Upright wall across the rear of a delivery robot's welded aluminium frame; 50 a year. Datum (y, z): centre line and floor, mm.
- Cross tubes, 20 high, meet its front face with their tops at z 195 and 405. The tail plate's flange lies on its top edge at z 477.
- Two lid brackets stand on the front at y 97 and −72, z 405 to 470. A push on the open lid brings 50 N m through them.
- The battery passes through: 140 wide, z 197 to 272. It lies in a fixed tray that passes through too: 146 wide, z 195 to 219.
- Computer behind, four M4 screws at (±55, 418 and 462). It needs air at its back.
- Circuit boards on 8 mm standoffs with 4.2 holes: in front at (−40 and 100, 296 and 376), behind at (±65, 288 and 370).
- Gutter screws, 3.5 mm tapping, at (±120, 462).
- A screwdriver must pass at (±116, 372).
- Dry, dusty bay.

Everything here mounts on a plane, so one flat plate does it, with no bends. I cut it by laser from 5052 sheet, which welds well to the tubes, and coat it with the frame. It is 3 mm thick, 260 mm wide and reaches from z 180 to 477, so both cross tubes and the tail plate's flange can be welded to it.

The battery gets an opening of 180 × 87 mm, with 20 mm to spare on each side for its tray. A strip of 15 mm remains below and closes the frame along the lower tube.

Three windows let air reach the backs of the boards and the computer. They lie between the screws and stay clear of the lid's brackets, where the 50 N m come in. Screw holes are 4.5 mm. Two holes of 14 mm pass the screwdriver. The standoffs are pressed into their 4.2 mm holes, so no nuts are needed behind the boards.

The model, in CadQuery:

```python
"""Bulkhead, drawn lying flat: X is the brief's y, positive to the robot's left, Y is its z, and the front face is uppermost."""

import cadquery as cq

SIDES = (1, -1)  # left, right


def grid(dx, dy, x=0, y=0):
    return [(x + i * dx / 2, y + j * dy / 2) for i in SIDES for j in SIDES]


def both(half, axis=0):
    """A symmetric outline from its half."""
    return [*half, *(tuple(-v if k == axis else v for k, v in enumerate(p)) for p in reversed(half) if p[axis])]


WALL = 3
TRAY_Z = 72
SHEET = 3
PAN_Z = (TRAY_Z + WALL, 175)
TUBE = 20
DECK_Z = PAN_Z[1] + TUBE
PLATE_Y = 130
HOOP_Z = 480
BULKHEAD_WINDOWS = [(-115, -55, 303, 355, 10), (-25, 85, 303, 355, 10), (-42, 42, 412, 462, 10)]  # air for the backs of the boards and the computer
TAIL_BOSSES = {"lower tail": (118, 165), "upper tail": (116, 372)}
BATTERY = (200, 140, 75)
STANDOFF_HOLE = 4.2
POWER_BOARD = ((0, 329), (140, 92), (130, 82))
CONTROL_BOARD = ((30, 336), (150, 90), (140, 80))
COMPUTER = ((0, 428), (130, 86, 57), (110, 44))
COMPUTER_SCREWS = grid(*COMPUTER[2], COMPUTER[0][0], COMPUTER[0][1] + 12)
LINER_STAYS = both([(120, 462)])


def panel(u0, u1, v0, v1, radius=0):
    sheet = cq.Workplane("XY").center((u0 + u1) / 2, (v0 + v1) / 2).rect(u1 - u0, v1 - v0).extrude(SHEET)
    return sheet.edges("|Z").fillet(radius) if radius else sheet


def discs(diameter, places):
    """Holes of one diameter, as solids to cut away."""
    return cq.Workplane("XY").pushPoints(places).circle(diameter / 2).extrude(SHEET)


plate = (
    panel(-PLATE_Y, PLATE_Y, PAN_Z[1] + 5, HOOP_Z - SHEET)
    .cut(panel(-BATTERY[1] / 2 - 20, BATTERY[1] / 2 + 20, DECK_Z, DECK_Z + BATTERY[2] + 12, 6))
    .cut(discs(4.5, COMPUTER_SCREWS + LINER_STAYS))
)
for middle, _, pitch in (CONTROL_BOARD, POWER_BOARD):
    plate = plate.cut(discs(STANDOFF_HOLE, grid(*pitch, *middle)))
plate = plate.cut(discs(14, both([TAIL_BOSSES["upper tail"]])))  # the driver's way to the rear shell's screws
for window in BULKHEAD_WINDOWS:
    plate = plate.cut(panel(*window))

result = plate
```
